Two arms hang a drone's camera tray from its tilt axis, one at each end of the tray. Design one that fits both ends.

The datum is the tilt axis and the flat face of the tilt motor, which points inboard. That face has M3 threads, 3.2 mm deep, on a 25 mm circle at 45°, and a hollow shaft with an 8 mm way for a lead, which needs a bush of 10 mm outside. At the other end an idler takes the motor's place, and its flat face mirrors the motor's: the same M3 circle, with threads 3.5 mm deep, round a 4 mm way for a lead. The tray is 20 mm wide and 6 mm thick, with two M3 threads 10 mm apart in each end. Its screw line must be adjustable from 35 to 62 mm below the axis, so that the camera can be balanced.

When the camera looks straight down, the arm swings past a fixed sleeve only 0.5 mm outboard of the motor's face, so nothing may stand out on that side. Another fixed part limits its reach to 72 mm from the axis. The pair carries 0.76 kg, up to 3 g. Yearly quantity: 200.

With 0.5 mm to the sleeve, the arm must be flat and its tray screws sunk. I laser cut it from 5 mm aluminium and mill only the holes, slots and grooves.

A 33 mm round head sits on the motor, with four 3.3 mm holes and a 10 mm hole for the bush. M3 × 8 screws through 5 mm of plate enter the motor by 3 mm, inside its 3.2 mm threads. Fillets of 12 mm lead into a strip 20 mm wide, the same as the tray, which ends 71 mm from the axis.

Two slots, 3.3 mm wide and 10 mm apart, let the tray's screws stand anywhere from 32 to 65 mm below the axis. Along each slot on the outboard face runs a groove 6.3 mm wide and 1.8 mm deep, which hides a button head of 1.65 mm.

Being symmetrical about its length, the same piece turns round for the other end.

The model, in build123d:

```python
"""Hanger. About the tilt axis, with y upward and z outboard from the inboard face; the grooved face, at z = 5, lies on the motor's face."""

import math
from build123d import *

M3_CLEAR = 3.3
MOTOR_PCD = 25
CHEEK_CORNER = 3
CABLE_BUSH = (8, 10, 6, 12, 1)
HANGER_T, HANGER_W, HANGER_L, HANGER_BOSS_D, HANGER_BLEND = 5, 20, 71, 33, 12
HANGER_SLOTS, HANGER_SLOT_Z, HANGER_GROOVE = 10, (-65, -32), (6.3, 1.8)
CUT = Mode.SUBTRACT


def polar(radius, angle, side=0):
    """The point at a radius and angle, moved sideways."""
    c, s = math.cos(math.radians(angle)), math.sin(math.radians(angle))
    return radius * c - side * s, radius * s + side * c


def bolt_circle(diameter):
    return [polar(diameter / 2, 45 + 90 * k) for k in range(4)]


def holes(points, diameter):
    with Locations(*points):
        Circle(diameter / 2, mode=CUT)


def hanger_slots(width):
    with BuildSketch() as slots:
        with Locations(*[(s * HANGER_SLOTS / 2, sum(HANGER_SLOT_Z) / 2) for s in (-1, 1)]):
            SlotCenterToCenter(HANGER_SLOT_Z[1] - HANGER_SLOT_Z[0], width, rotation=90)
    return slots.sketch


with BuildPart() as hanger:
    with BuildSketch() as outline:
        Circle(HANGER_BOSS_D / 2)
        with Locations((0, -HANGER_L / 2)):
            RectangleRounded(HANGER_W, HANGER_L, CHEEK_CORNER)
        fillet([v for v in outline.vertices() if abs(abs(v.X) - HANGER_W / 2) < 0.01 and v.Y > -HANGER_BOSS_D], HANGER_BLEND)
        holes(bolt_circle(MOTOR_PCD), M3_CLEAR)
        Circle(CABLE_BUSH[1] / 2, mode=CUT)
    extrude(amount=HANGER_T)
    extrude(hanger_slots(M3_CLEAR), amount=HANGER_T, mode=CUT)
    extrude(Plane.XY.offset(HANGER_T) * hanger_slots(HANGER_GROOVE[0]), amount=-HANGER_GROOVE[1], mode=CUT)

result = hanger.part
```
